Groundskeepers need somewhere for marking pegs 200 mm long and a string reel 55 mm across, about 2 kg together, while they push a line marker over rough turf. Design an open-topped holder for the right side of the machine; 1,500 a year.

It is welded to the outer face of an upright 2 mm steel plate. Take the plate's rear bolt as datum. The plate runs from 49 mm below it to 52 mm above. A knob on the bolt has a radius of 12.5 mm, and screw heads begin 306 mm ahead, so the free length is from 14 to 300 mm ahead. A tyre turns below, its top 103 mm under the bolt. Stay within 100 mm of the plate, so that the holder doesn't stand out past the wheels.

Bare hands reach in all day, and rain falls into it.

A box folded from one sheet needs no tool of its own. I use 1.2 mm DC01, laser cut, rounded at the edges, bent on the brake, tacked to the plate and powder coated with it.

Outside it is 244 by 68 mm and 74 mm high. That leaves 239 mm of length for the 200 mm pegs, and it fits between knob and screw heads.

Hands reach over the long walls, so their top edges are folded inward into 7 mm hems. The hems narrow the mouth to about 61 mm, still enough for a 55 mm reel.

The end walls have no hems. Their top edges, 63 mm long and level with the hems, would cut a hand that reaches for a peg if they stayed as the laser leaves them. So all the blank's edges are rounded to 0.5 mm on both faces, ahead of bending, which leaves only 0.2 mm of flat in the sheet's thickness.

At the ends, 32 mm laps from the outer wall wrap round the outside and stiffen the corners. The laps start 5 mm above the bottom, so the bend reliefs in the lower corners stay open and let water out.

Laps, hems and ends are bent first. The long walls come last, with a gooseneck punch that clears the hems.

The part in OpenSCAD (millimetres):

```openscad
/*
Tray. A folded box: hems on the long walls, and laps from the outer wall round the ends.

The origin is under the middle of the floor: 137 mm ahead of the plate's rear bolt, 36 mm below it
and 34 mm out from the plate. x runs forward, z up, and the outer wall is at -y.
*/

$fn = 96;

THIN = 1.2;
TRAY_L = 244;
TRAY_W = 68;
TRAY_H = 74;
TRAY_HEM = 7;
TRAY_LAP = 32;
EDGE_R = 0.5;  // all round the blank, on both faces, ahead of bending; drawn only on top of the end walls

eps = 0.01;

x = TRAY_L / 2;
y = TRAY_W / 2;
hem_r = THIN;
end = x - THIN - 0.1;
inside = x - 3 * THIN - 0.1;
top = TRAY_H - hem_r - THIN / 2;

hem_y = y - THIN / 2 - hem_r;
r_in = hem_r - THIN / 2;
r_out = hem_r + THIN / 2;

// Area with a flat top and two round corners of radius r at its base
module trough(half, low, high, r) {
    hull() {
        for (side = [-1, 1])
            translate([side * (half - r), low + r]) circle(r);
        translate([-half, low + r]) square([2 * half, high - low - r]);
    }
}

// Section of sheet t thick, bent to a U: half its outer width, its outer base and its ends
module bent(half, low, high, t) {
    difference() {
        trough(half, low, high, 2 * t);
        trough(half - t, low + t, high + eps, t);
    }
}

// Area with a round top of radius r, down to low
module arch(r, low) {
    translate([hem_y, top]) circle(r);
    translate([hem_y - r, low]) square([2 * r, top - low]);
}

// Hem, turned inwards over the top of each long wall
module hem() {
    difference() {
        arch(r_out, TRAY_H - TRAY_HEM);
        arch(r_in, TRAY_H - TRAY_HEM - eps);
    }
}

// Floor and long walls
module walls() {
    rotate([90, 0, 90])
        linear_extrude(height = 2 * inside, center = true) {
            bent(y, 0, top, THIN);
            hem();
            mirror([1, 0]) hem();
        }
}

// End walls
module ends() {
    rotate([90, 0, 0])
        linear_extrude(height = 2 * (y - 2 * THIN), center = true) {
            bent(end, 0, TRAY_H - EDGE_R, THIN);
            // hands reach over them
            for (side = [-1, 1])
                translate([side * (end - THIN / 2), TRAY_H - EDGE_R])
                    hull()
                        for (face = [-1, 1])
                            translate([face * (THIN / 2 - EDGE_R), 0]) circle(EDGE_R);
        }
}

// Outer wall with its laps round the ends
module laps() {
    translate([0, 0, 4 * THIN])
        linear_extrude(height = top - 6 * THIN)
            bent(x, -y, TRAY_LAP - y + THIN / 2, THIN);
}

union() {
    walls();
    ends();
    laps();
}
```
